A 3.8 kg floor robot rests at the front on one swivelling roller; this part holds that roller. Datum: the swivel axis, floor z 0, y toward the robot's rear, in mm.

The roller is 18 in diameter and 14.6 wide. Its centre trails at y 7, z 9, on a 3 x 20 pin that is fixed in the roller and turns with it. The swivel spindle is 4 in diameter, steel, knurled from z 23.2 to 30.2, and ends at z 22.2; it turns in the chassis above, and must stay fixed in your part. The chassis has a round recess, 42.8 wide at its mouth, z 13, narrowing slightly to its roof at z 31, against which your part bears.

Expect up to half the robot's weight, 19 N, endless swivelling, and hair, grit and damp. The robot must ride over 10 mm door bars, driving forward. 100,000 a year.

A 10 mm bar is higher than the roller's axis at 9 mm, so the roller alone would butt against it. The fork has to climb first. Its leading side is therefore cut to a 32 degree slope, which starts 2.5 mm above the floor on a thin keel just ahead of the roller and rises to about 11.8 mm, where it meets the bowl's curve. The roller has only the last 2.5 mm to mount.

Nylon is tough enough for these knocks and runs on the steel pin without a bush: 19 / (2 x 3 x 1.8) = 1.8 MPa in the two 3.2 mm holes. One slide cores both.

The body is a bowl with a wall of 1.8 mm, 41 mm across, which fills the recess with about 0.7 mm to spare and leaves little room for hair. The roller's slot is 15.6 mm wide, 0.5 mm more than the roller on each side. The central boss has a 3.94 mm bore, which grips the knurled spindle.

The part in CadQuery (millimetres):

```python
"""Caster fork."""

import math
import cadquery as cq

DRAFT = 0.6
FREE = 3.2
TRAIL = 7
CASTER_D = 18
CASTER_KEEL, CASTER_SLOPE = (-3.3, 2.5), 32  # y and z of the keel's heel


def caster_nose(inset=0.0):
    """Seen from the side: what is cut from the leading side of the caster, so that it rides up a sill."""
    slope = math.radians(CASTER_SLOPE)
    heel, keel = CASTER_KEEL
    z = keel + inset / math.cos(slope)
    return (
        cq.Workplane("YZ")
        .polyline([(-25, z + (heel + 25) * math.tan(slope)), (-25, 0), (heel, 0), (heel, z)])
        .close()
        .extrude(25, both=True)
    )


def caster_bowl(inset=0.0):
    profile = (
        cq.Sketch()
        .polygon([(0, 6 + inset), (20.1 - inset, 6 + inset), (20.5 - inset, 29), (0, 29), (0, 6 + inset)])
        .vertices("<Y and (not <X)")
        .fillet(13 - inset)
    )
    bowl = cq.Workplane("XZ").placeSketch(profile).revolve(360, (0, 0, 0), (0, 1, 0))
    return bowl.cut(caster_nose(inset))


def slot(inset, height):
    profile = cq.Sketch().rect(15.6 - 2 * inset, 20.4 - 2 * inset).vertices().fillet(3 - inset)
    return cq.Workplane("XY", origin=(0, TRAIL, 6)).placeSketch(profile).extrude(height, taper=DRAFT)


keel = (
    cq.Workplane("XY", origin=(0, (CASTER_KEEL[0] - 12) / 2, 7))
    .rect(2.4, CASTER_KEEL[0] + 12)
    .extrude(CASTER_KEEL[1] - 7, taper=DRAFT)
    .cut(caster_nose())
)
stem = cq.Workplane("XY", origin=(0, 0, 22)).circle(7.6 / 2).extrude(9, taper=DRAFT)
bore = cq.Workplane("XY", origin=(0, 0, 20)).circle(3.94 / 2).extrude(11)
axle = cq.Workplane("YZ").center(TRAIL, CASTER_D / 2).circle(FREE / 2).extrude(20, both=True)

result = (
    caster_bowl()
    .cut(caster_bowl(1.8))
    .union(keel)
    .union(slot(-1.8, 16).intersect(caster_bowl(0.2)))
    .union(stem)
    .cut(slot(0, 14))
    .cut(bore)
    .cut(axle)
)
```
